Fingers turn this part to tighten a steel M5 thumbscrew on a laboratory stand.

The screw, measured from the underside of its head:
- The head is 7 mm in diameter, 6.5 mm long and knurled, with a groove 6 mm in diameter from 3 to 4.5 mm.
- The part must start no lower than 1.5 mm, and grip the head for good.
- Torque: 0.6 N m by finger and thumb, often with wet hands.
- Neighbouring knobs can come within 22.55 mm on centres, so it must stay under that across.
- The end must be closed, so that no steel shows.
- Wiped with detergent and 70% ethanol; used at 5 to 80 °C.
- 90,000 a year, cheap.

I mould the knob in ABS straight over the screw's head. The plastic fills knurl and groove, so no glue or pressing is needed. General-purpose ABS softens at about 95 °C, so it bears the 80 °C.

The grip is a wheel 22.5 mm in diameter and 6 mm thick. That leaves only 0.05 mm between neighbours at their closest. A moulded wheel of this size varies by about 0.15 mm either way, so some knobs will come out over 22.55 mm and miss the need: they rub on the next one, and tightening one can loosen the other. The wheel must come down to 22.3 mm, which makes 22.45 mm at the largest. At 0.6 N m, finger and thumb each push with 600 / 22.5 = 27 N, and 30 flutes round the rim give wet fingers a hold. A 13 mm hub, 4 mm long, leaves about 3 mm of plastic round the head.

A solid wheel would sink as it cooled. A ring-shaped pocket, 3.5 mm deep, is cored into the outer face, and a dish 2.5 mm deep into the centre. That leaves 2.5 mm over the end of the head, 2.5 mm in the wheel's web and 2.5 to 2.9 mm at the rim before the flutes. The pocket, hub and rim are tapered so that the part leaves its mould.

The model, in FreeCAD:

```python
"""Round knob. Its lower end lies at z = 0, which is 1.5 mm above the underside of the screw's head."""

import math

import FreeCAD as App
import Part
from FreeCAD import Vector

PITCH = {4: 0.7, 5: 0.8, 6: 1, 8: 1.25}  # ISO metric coarse
CHAMFER = 0.5
RING_SCREW = (5, 31.5, 7, 6.5)
POINT = 0.65  # the tip's chamfer, in pitches
LOCK_D, LOCK_Z, LOCK_L = 6, 34.5, 1.5  # a groove in the ring screw's head keeps the knob on
WHEEL_D, WHEEL_T, HUB_D, HUB_L, FLUTES, WHEEL_Z = 22.5, 6, 13, 4, 30, 33


def bar(d, length):
    part = Part.makeCylinder(d / 2, length)
    return part.makeChamfer(CHAMFER, [e for e in part.Edges if isinstance(e.Curve, Part.Circle)])


def thumbscrew(d, length, head_d, head_l):
    """The tip lies at z = 0; the head is knurled for the knob."""
    screw = Part.makeCylinder(d / 2, length)
    tip = [e for e in screw.Edges if e.BoundBox.ZMax < 0.01]
    screw = screw.makeChamfer(POINT * PITCH[d], tip)
    head = bar(head_d, head_l).translated(Vector(0, 0, length))
    return screw.fuse(head).removeSplitter()


def make_ring_screw():
    groove = tube(HUB_D, LOCK_D, LOCK_L).translated(Vector(0, 0, LOCK_Z))
    return thumbscrew(*RING_SCREW).cut(groove)


def tube(outer, bore, length):
    return Part.makeCylinder(outer / 2, length).cut(Part.makeCylinder(bore / 2, length))


def rounded_face(points, radius, is_rounded):
    """A face with an arc at each corner that is_rounded picks."""
    edges, ends = [], []
    for before, p, after in zip(points[-1:] + points[:-1], points, points[1:] + points[:1]):
        if not is_rounded(p):
            ends.append((p, p))
            continue
        u = (before - p).normalize()
        v = (after - p).normalize()
        half = u.getAngle(v) / 2
        start = p + u * (radius / math.tan(half))
        end = p + v * (radius / math.tan(half))
        middle = p + (u + v).normalize() * (radius / math.sin(half) - radius)
        edges.append(Part.Arc(start, middle, end).toShape())
        ends.append((start, end))
    for (_, start), (end, _) in zip(ends, ends[1:] + ends[:1]):
        edges.append(Part.makeLine(start, end))
    return Part.Face(Part.Wire(Part.sortEdges(edges)[0]))


top, rim = HUB_L + WHEEL_T, WHEEL_D / 2
outline = [
    (0, 0), (HUB_D / 2 - 0.3, 0), (HUB_D / 2, HUB_L), (rim, HUB_L), (rim - 0.2, top),
    (rim - 2.7, top), (rim - 3, HUB_L + 2.5), (5.7, HUB_L + 2.5), (5.4, top),  # cored back
    (3.3, top), (3, top - 2.5), (0, top - 2.5),
]
profile = rounded_face([Vector(x, 0, z) for x, z in outline], 0.7, lambda v: 0 < v.x < rim)
knob = profile.revolve(Vector(0, 0, 0), Vector(0, 0, 1), 360)

flute = Part.makeCone(0.7, 0.95, WHEEL_T, Vector(rim + 0.1, 0, HUB_L))
knob = knob.cut([
    flute.rotated(Vector(0, 0, 0), Vector(0, 0, 1), 180 / FLUTES + i * 360 / FLUTES)
    for i in range(FLUTES)
])
knob = knob.cut(make_ring_screw().translated(Vector(0, 0, -WHEEL_Z)))

result = knob
Part.show(result)
```
